- Scrubbing surface for one half of a roller under a pool robot; it loosens algae and sweeps dirt toward a suction inlet.
- Datum: roller axis, z 0 at the roller's middle.
- Core: a smooth round tube, 44 mm across, from z 0 to 144.3. It drives the brush by grip alone.
- End cap at z 144.3: a disc 54 mm across.
- At z 0 a mirrored half begins.
- The floor runs 36.5 mm from the axis, and the brush must press on it lightly: the robot weighs only 6 N in water, the pump's jet adds about 7 N, and the tracks must stay down.
- The hull passes 38.9 mm from the axis.
- Turns both ways, up to 130 rpm, over tile joints and steps, in chlorinated water.
- 80,000 a year of this hand.

The floor is at 36.5 mm and the hull at 38.9 mm, so the fins reach 37.5 mm as moulded. Stretching the sleeve onto the core moves them out by 0.4 mm, to 37.9 mm: 1.4 mm into the floor and 1 mm clear of the hull. They have to bend under very little force, which calls for a soft TPE and slender fins. I estimate 7 N for the whole robot at 1 mm of bend, and up to 10 N at 1.4 mm if the force grows in step. Weight and jet together give 13 N, so the jet has to help; that is to be tested.

There are 14 fins, 13.3 mm tall, tapering from 2.3 mm at the root to 1 mm at the tip. Nine notches, 7 mm deep, divide each fin's outer half into ten fingers that bend separately over joints. The fins are skewed 2.2 degrees. That shifts a fin 5.5 mm along its length, a third of the spacing at the tips, so it meets the floor from one end and not all at once. With the mirrored half the rows form a V.

The sleeve's bore is 2% smaller than the core, and the stretch grips it without glue. The sleeve is 2.6 mm thick and 144.1 mm long, 0.2 mm shorter than its half of the core.

CAD program (FreeCAD, mm):

```python
"""Right brush."""

import FreeCAD as App
import Part
from FreeCAD import Vector

REAR_R = 36.5
ROLLER_D, ROLLER_END, FINS, FIN_CUTS, FIN_SKEW = 44, 144.3, 14, 10, 2.2
BRUSH_R = REAR_R + 1


def outline(points):
    """A polygon."""
    return Part.Face(Part.makePolygon(points + points[:1]))


def rod(d, z0, z1):
    return Part.makeCylinder(d / 2, z1 - z0, Vector(0, 0, z0))


hand = 1

length, root, tip = ROLLER_END - 0.2, ROLLER_D / 2 + 2.2, BRUSH_R
fin = outline([
    Vector(root - 1.2, -1.2, -length),
    Vector(tip, -0.5, -length),
    Vector(tip, 0.5, -length),
    Vector(root - 1.2, 1.2, -length),
]).extrude(Vector(0, 0, 2 * length))
fin.rotate(Vector(0, 0, 0), Vector(1, 0, 0), hand * FIN_SKEW)
fin.translate(Vector(0, 0, length / 2))
fin = fin.common(Part.makeBox(40, 40, length, Vector(0, -20, 0)))
notch = outline([
    Vector(tip - 7, 20, -0.5),
    Vector(tip + 1, 20, -1.2),
    Vector(tip + 1, 20, 1.2),
    Vector(tip - 7, 20, 0.5),
]).extrude(Vector(0, -40, 0))
fin = fin.cut([notch.translated(Vector(0, 0, length * k / FIN_CUTS)) for k in range(1, FIN_CUTS)])

skin = rod(2 * root, 0, length).cut(rod(ROLLER_D * 0.98, 0, length))  # stretched onto the core
skin.rotate(Vector(0, 0, 0), Vector(0, 0, 1), 180 / FINS)  # seam midway between two fins
fins = [fin.rotated(Vector(0, 0, 0), Vector(0, 0, 1), 360 * k / FINS) for k in range(FINS)]

result = skin.multiFuse(fins).removeSplitter()
Part.show(result)
```
